- Collects the current of three diode cells and brings it to the plus terminal of a potted rectifier: 50 A DC.
- Datum: centre of the ceramic plate it lies on, on the plate's top face; x along, y across, z up.
- Cells: soldered on top through 4 mm round contacts at x = -15, 0 and 15, y = 5.5.
- Terminal: upright at x = 15.5, y = -10.5, for an M3 ring lug or soldered cable, screw at z = 15.7. Outer face no further out than y = -11. Pull 40 N upwards.
- Minus conductor, some 540 V away: fills y = -8.5 to -0.5 from x = -22 to a slanted end between (8.3, -8.5) and (12, -0.5), corners rounded 1.5 mm. Keep 2 mm off.
- Phase conductors pass over at z = 2.7. Keep 1.5 mm below them.
- Plate: 50 x 25 mm, corner radius 7 mm. What lies on it keeps 2.5 mm inside its edge.
- Resin covers all but the terminal's top 12 mm.
- 100,000 a year.

The terminal lies across the minus conductor from the cells, so the rail needs a leg round that conductor's end. Rail, leg and terminal are one stamping of 0.8 mm copper ETP, nickel-plated for soldering, with no joint in a 50 A path.

The rail runs from x = -22 to 22 and is 8 mm wide: 50/6.4 = 7.8 A/mm², on a plate that takes the heat away. The leg starts 8 mm wide. Its inner edge then slants by 25° to follow the minus conductor's end at 2.5 mm, and the leg widens before it narrows to the 7.5 mm blade.

The two far corners have a 6 mm radius. Left square, they would come within 1 mm of the plate's rounded edge.

The blade is bent up on a 0.8 mm inside radius and has a 3.4 mm hole for the M3 screw. Beside the hole 3.3 mm² remain, so 40 N gives 12 MPa. Two shallow notches lie below the hole.

The model, in build123d:

```python
"""Plus rail."""

from math import radians, tan
from build123d import *

FLOOR_Z = 16.2
STRIP_T, BEND_R, CORNER_R = 0.8, 0.8, 0.4
BLADE_W, BLADE_Y, BLADE_TOP = 7.5, 10.5, 35.6  # 3.1 of air from the blade's outer face to the edge of the earthed heat sink; IEC 60664-1 asks 3 for the 4 kV surge of 230/400 V mains
DC_X = 15.5
HOLE_D, HOLE_DOWN = 3.4, 3.1  # ISO 273 clearance for an M3 screw and ring lug
NOTCH_D, NOTCH_DEPTH, NOTCH_DOWN = 1.8, 0.5, 5.6
NOTCH_X = BLADE_W / 2 + NOTCH_D / 2 - NOTCH_DEPTH
BEND_Y = -BLADE_Y + STRIP_T / 2 + BEND_R
INSULATOR_T = 0.6
RAIL_W, RAIL_GAP, RAIL_END, RAIL_R, FOOT_R = 8, 2.5, 22, 6, 1.5
NECK_Y, KNEE_Y, SLANT = -8.5, -7, 25  # where the rails meet their blades, and how the plus leg passes the minus rail
DC_INNER, DC_OUTER = DC_X - BLADE_W / 2, DC_X + BLADE_W / 2
RAIL_Z = FLOOR_Z + INSULATOR_T


def plus_foot():
    # Under three chips, with a leg round the end of the minus rail
    near, leg = NECK_Y + RAIL_W + RAIL_GAP, RAIL_END - RAIL_W
    hip = KNEE_Y + (leg - DC_INNER) / tan(radians(SLANT))
    return [(DC_OUTER, BEND_Y, 0), (DC_OUTER, NECK_Y, CORNER_R), (RAIL_END, KNEE_Y, 2 * FOOT_R), (RAIL_END, near + RAIL_W, RAIL_R),
            (-RAIL_END, near + RAIL_W, RAIL_R), (-RAIL_END, near, FOOT_R),
            (leg, near, FOOT_R), (leg, hip, FOOT_R), (DC_INNER, KNEE_Y, FOOT_R), (DC_INNER, BEND_Y, 0)]


foot = plus_foot()
height = BLADE_TOP - RAIL_Z

blade_x = (foot[0][0] + foot[-1][0]) / 2
root = STRIP_T + BEND_R
with BuildPart() as strip:
    with BuildSketch() as plan:
        Polygon(*[corner[:2] for corner in foot], align=None)
        for x, y, radius in foot[1:-1]:
            fillet(plan.vertices().sort_by_distance((x, y, 0))[0], radius)
    extrude(amount=STRIP_T)
    revolve(strip.faces().sort_by(Axis.Y)[0], Axis((0, BEND_Y, root), (-1, 0, 0)), 90)
    with BuildSketch(Plane.XZ.shift_origin((blade_x, 0, height)).offset(BLADE_Y)) as blade:
        Rectangle(BLADE_W, height - root, align=(Align.CENTER, Align.MAX))
        fillet(blade.vertices().group_by(Axis.Y)[-1], CORNER_R)
        with Locations((0, -HOLE_DOWN)):
            Circle(HOLE_D / 2, mode=Mode.SUBTRACT)
        with Locations((-NOTCH_X, -NOTCH_DOWN), (NOTCH_X, -NOTCH_DOWN)):
            Circle(NOTCH_D / 2, mode=Mode.SUBTRACT)
    extrude(amount=STRIP_T / 2, both=True)

result = strip.part
```
